Boiling water leaves a kettle's jug through this spout, which is fixed leak-tight to the outside of a steel cone. Measured from the table and the jug's axis, the cone's radius is 47.7 mm at a height of 121 mm and 42.7 mm at 164 mm. Water arrives through a field of strainer holes in the cone, 30 mm wide and between 134 and 162 mm high. A 2 mm drain hole at 127 mm lets the last drops back into the jug. At the back of the jug a steam outlet starts at 165.2 mm, and an overfilled jug must spill at the spout before water gets there. The jug's foot reaches a radius of 58.8 mm, and the spout should not stand out beyond it. The yearly need is 200,000.

I press the spout from 0.5 mm 304 sheet, the same kind of metal as a steel jug, so that it welds well and stands boiling water. It is an open V without undercut, so a single draw forms it.

The edges of the V run out into a flange that lies on the cone, and the weld follows this flange. It is 54 mm wide at the top, which takes in the whole strainer field, and narrows to a rounded point at 121 mm, below the drain.

The lip is level at 164 mm, 1.2 mm under the steam outlet. The ridge leans outward, so at the lip the tip is 55.8 mm from the axis: 13 mm in front of the cone, yet inside the foot. The outline's upper corners are rounded to 2.5 mm, and the spout is polished after welding.

The part in FreeCAD (millimetres):

```python
"""Spout."""

import FreeCAD as App
import Part
from FreeCAD import Vector
from math import atan, degrees, radians, sqrt, tan

SHEET = 0.5
KNEE, NECK = (54.5, 63), (41.9, 170.6)
TAPER = degrees(atan((KNEE[0] - NECK[0]) / (NECK[1] - KNEE[1])))
SPOUT_EDGE = [(27, 164), (25, 146), (19, 133), (9, 123.5), (0, 121)]  # y, z
BEAK = [(112, -45.5, 6.5), (170, -57, 31)]  # z, x of the ridge, depth of the V at BEAK_Y
BEAK_Y = 30


def wall_x(z, off=0):
    return KNEE[0] - (z - KNEE[1]) * tan(radians(TAPER)) + off


def vessel(off):
    """All that lies inside the shell's outer face, grown by off."""
    return Part.makeCone(
        wall_x(KNEE[1], off), wall_x(190, off), 190 - KNEE[1], Vector(0, 0, KNEE[1])
    )


def spout_form(off):
    """The V on the shell; off = 0 is the spout's inside, SHEET its outside."""
    params = [i / 20 for i in range(-20, 21)]
    sections = []
    for z, ridge, depth in BEAK:
        tip = ridge + SHEET - off
        back = ridge + depth + (SHEET - off) * sqrt(1 + (1.2 * depth / BEAK_Y) ** 2)
        # a hyperbola with its crown at the tip
        points = [
            Vector(
                tip + (back - tip) * s**2 / (1.75 - 0.75 * s**2),
                BEAK_Y * s / (1.75 - 0.75 * s**2),
                z,
            )
            for s in params
        ]
        curve = Part.BSplineCurve()
        curve.interpolate(Points=points, Parameters=params)
        sides = Part.makePolygon(
            [points[-1], Vector(0, BEAK_Y, z), Vector(0, -BEAK_Y, z), points[0]]
        )
        sections.append(Part.Wire([curve.toShape()] + sides.Edges))
    return Part.makeLoft(sections, True, True).fuse(vessel(off))


points = [
    Vector(-25, y, z) for y, z in SPOUT_EDGE + [(-y, z) for y, z in SPOUT_EDGE[-2::-1]]
]
edge = Part.BSplineCurve()
edge.interpolate(points)
top = Part.LineSegment(points[-1], points[0])
outline = Part.Face(Part.Wire([edge.toShape(), top.toShape()]))
spout = outline.extrude(Vector(-40, 0, 0))
corners = [e for e in spout.Edges if e.BoundBox.XLength > 1]
spout = spout.makeFillet(2.5, corners)
spout = spout.common(spout_form(SHEET)).cut(spout_form(0))

result = spout
Part.show(result)
```
